On top of a rover's mast stand a warning beacon and a radio aerial; this part joins both to the mast tube. One is needed a year. Datum: the tube's upper end, z up.

- Tube: 40 mm outside, 36 mm inside, with a cross hole for an M4 screw at z = -22, and a 7 mm hole for the aerial's 3 mm cable at z = -41, turned 40 degrees clockwise from the first, seen from above.
- Beacon: 78 mm across its foot, 205 g. Its 35.6 mm stem reaches 40 mm below the foot, into the tube, and has an M4 thread 32 mm below the foot, facing the cross hole.
- Aerial: 13 mm across, on a 6.35 mm stud 11 mm long with a nut. It stands beside the beacon, on the cable hole's side.
- Loads: bumps and kerbs, about 7 N sideways on the beacon.
- Rain, sun and vibration.

A round sleeve that flares into a plate, with a lug on one side, is quickest to print for a single piece. I use PA12 from the powder bed, which is tough under vibration and needs no support under the flare.

The beacon's thread must meet the tube's hole at z = -22, so its foot sits at z = 10. The sleeve therefore has a 10 mm collar over the tube's end, bored 36 mm for the stem. Below, it grips 50 mm of tube with a 40.4 mm bore and a wall of 4.3 mm. One M4 screw passes through sleeve and tube into the stem and holds all three; its head sits on a 9 mm spot face.

The top widens from 49 to 78 mm to carry the beacon's whole foot. The aerial's lug is 4 mm thick, so the stud leaves 7 mm for nut and plug. Its hole is 50 mm from the axis, which keeps the aerial 4.5 mm clear of the beacon. A 4 mm hole lets the cable out at z = -41.

The part in CadQuery (millimetres):

```python
"""Beacon socket. Here z = 0 is the sleeve's lower end, so the tube's upper end lies at z = 50; the screw hole faces +y."""

import math
import cadquery as cq

CLEAR = {2.2: 2.6, 2.5: 2.9, 4: 4.5, 5: 5.5, 6: 6.6}
MAST_D = 40
MAST_WALL = 2
MAST_FOOT_D = 50
AERIAL_OUT = 50
AERIAL_TURN = 50
AERIAL_LUG = 4
AERIAL_WAY = 9
SMA = 6.35
SOCKET_H = 60
SOCKET_IN = 50
SOCKET_SCREW = 28
BEACON_D = 78


def polar(r, degrees):
    return r * math.cos(math.radians(degrees)), r * math.sin(math.radians(degrees))


MAST_FIT = MAST_D + 0.4
AERIAL = cq.Vector(*polar(1, AERIAL_TURN), 0)


def make_beacon_socket():
    r = MAST_FOOT_D / 2 - 0.5
    socket = (
        cq.Workplane("XZ")
        .polyline([
            (MAST_FIT / 2 + 1, 0), (r - 2.3, 0), (r, 5), (r, 24),
            (BEACON_D / 2, SOCKET_H - 4), (BEACON_D / 2, SOCKET_H),
            (MAST_D / 2 - MAST_WALL, SOCKET_H), (MAST_D / 2 - MAST_WALL, SOCKET_IN),
            (MAST_FIT / 2, SOCKET_IN), (MAST_FIT / 2, 1),
        ])
        .close()
        .revolve(360, (0, 0, 0), (0, 1, 0))
        .edges(cq.selectors.NearestToPointSelector((0, 0, 24))).fillet(12)
        .edges(cq.selectors.NearestToPointSelector((0, 0, SOCKET_H - 4))).fillet(3)
    )

    screw = cq.Workplane("ZX", origin=(0, 0, SOCKET_SCREW)).circle(CLEAR[4] / 2).extrude(r)
    screw_head = cq.Workplane("ZX", origin=(0, r - 1, SOCKET_SCREW)).circle(9 / 2).extrude(10)
    socket = socket.cut(screw).cut(screw_head)

    # the aerial's lug
    lug = (
        cq.Workplane("XY", origin=(0, 0, SOCKET_H - AERIAL_LUG))
        .center(*polar(AERIAL_OUT - 9, AERIAL_TURN))
        .slot2D(36, 18, AERIAL_TURN)
        .extrude(AERIAL_LUG)
    )
    sma_hole = (
        cq.Workplane("XY", origin=(0, 0, SOCKET_H))
        .center(*polar(AERIAL_OUT, AERIAL_TURN))
        .circle((SMA + 0.35) / 2)
        .extrude(-AERIAL_LUG)
    )
    aerial_way = (
        cq.Workplane(cq.Plane(origin=(0, 0, AERIAL_WAY), xDir=(0, 0, 1), normal=AERIAL))
        .circle(4 / 2)
        .extrude(r + 1)
    )
    return socket.union(lug).cut(sma_hole).cut(aerial_way)


result = make_beacon_socket()
```
